- Purified protein leaves the column through this fitting and passes into the skid's hose.
- Datum: the outer face of the bottom plate, which is 12 mm thick with an M12 × 1 thread right through.
- Behind the plate lies a plastic distributor with a 3.2 mm outlet hole. Round the hole is a seat, 7 mm across and 1.2 mm deep, level with the plate's inner face. It holds an O-ring, 4 × 1.5 mm, which the fitting must squeeze, so that no product reaches the thread.
- The hose end is tri-clamp 25: rim 25 mm, gasket groove on 20.2 mm, back sloped at 20°. Its clamp has a wing nut that must turn freely beside the plate.
- Little product may stay behind in it.
- Pressure up to 8 bar; 2 to 30 °C; salt buffers, sodium hydroxide and 20% ethanol inside.
- It is tightened with a spanner.
- 100 a year.

Product must not get into the thread, where it can't be cleaned out. So the seal is at the very tip: the stud is 12 mm long, as thick as the plate, and its flat end comes level with the seat. There it squeezes the 1.5 mm O-ring to 1.2 mm, or 20%. The hexagon stops on the plate at that point, so a harder pull on the spanner can't crush the ring.

It is turned from 316L, which stands salt and caustic, and polished. The end of the stud is a seal face, so it is finished as carefully as the gasket face.

The bore is 3.2 mm throughout, the same as the hole it meets. Only the O-ring between them stands back, by up to 0.4 mm, and the whole 33.5 mm length contains only 0.27 ml.

The hexagon is 17 mm across flats and 5 mm high. The gasket face stands 21.5 mm off the plate, which leaves 10.5 mm of 12 mm neck behind the rim for the clamp and its wing nut. A 2 mm relief under the hexagon lets the thread run out.

The part in CadQuery (millimetres):

```python
"""Outlet ferrule."""

from math import cos, radians, tan
import cadquery as cq

FERRULE_D, FERRULE_EDGE, FERRULE_BACK, FERRULE_NECK, GASKET_D, GASKET_R = 25, 3.6, 20, 12, 20.2, 1.6
FERRULE_L = 21.5
FERRULE_HEX_L = 5
PORT_D = 12
PORT_PITCH = 1
FLOW_D = 3.2
HEX_AF = 17
HEX_D = 19
FERRULE_ROOT = FERRULE_EDGE + (FERRULE_D - FERRULE_NECK) / 2 * tan(radians(FERRULE_BACK))
BOTTOM_T = 12


def ferrule(foot, face):
    """Tri-clamp 25 on its neck, between these heights."""
    return (
        cq.Workplane("XZ")
        .moveTo(0, foot)
        .lineTo(FERRULE_NECK / 2, foot)
        .lineTo(FERRULE_NECK / 2, face - FERRULE_ROOT)
        .lineTo(FERRULE_D / 2, face - FERRULE_EDGE)
        .lineTo(FERRULE_D / 2, face)
        .lineTo(GASKET_D / 2 + GASKET_R, face)
        .threePointArc((GASKET_D / 2, face - GASKET_R), (GASKET_D / 2 - GASKET_R, face))
        .lineTo(0, face)
        .close()
        .revolve(360, (0, 0, 0), (0, 1, 0))
    )


def fitting(stud, hexagon):
    """A hexagon on z = 0 with an M12 x 1 stud and its relief below."""
    head = (
        cq.Workplane("XY")
        .polygon(6, HEX_AF / cos(radians(30)))
        .extrude(hexagon)
        .intersect(cq.Workplane("XY").circle(HEX_D / 2).extrude(hexagon))
    )
    thread = (
        cq.Workplane("XY", origin=(0, 0, -stud))
        .circle(PORT_D / 2)
        .extrude(stud - 2 * PORT_PITCH)
        .faces("<Z")
        .edges()
        .chamfer(0.7)
    )
    relief = (
        cq.Workplane("XY", origin=(0, 0, -2 * PORT_PITCH))
        .circle((PORT_D - 1.4 * PORT_PITCH) / 2)
        .extrude(2 * PORT_PITCH)
    )
    return head.union(relief).union(thread)


stud = BOTTOM_T

result = (
    fitting(stud, FERRULE_HEX_L)
    .union(ferrule(FERRULE_HEX_L, FERRULE_L))
    .faces("<Z")
    .workplane(origin=(0, 0, 0))
    .hole(FLOW_D)
)
```
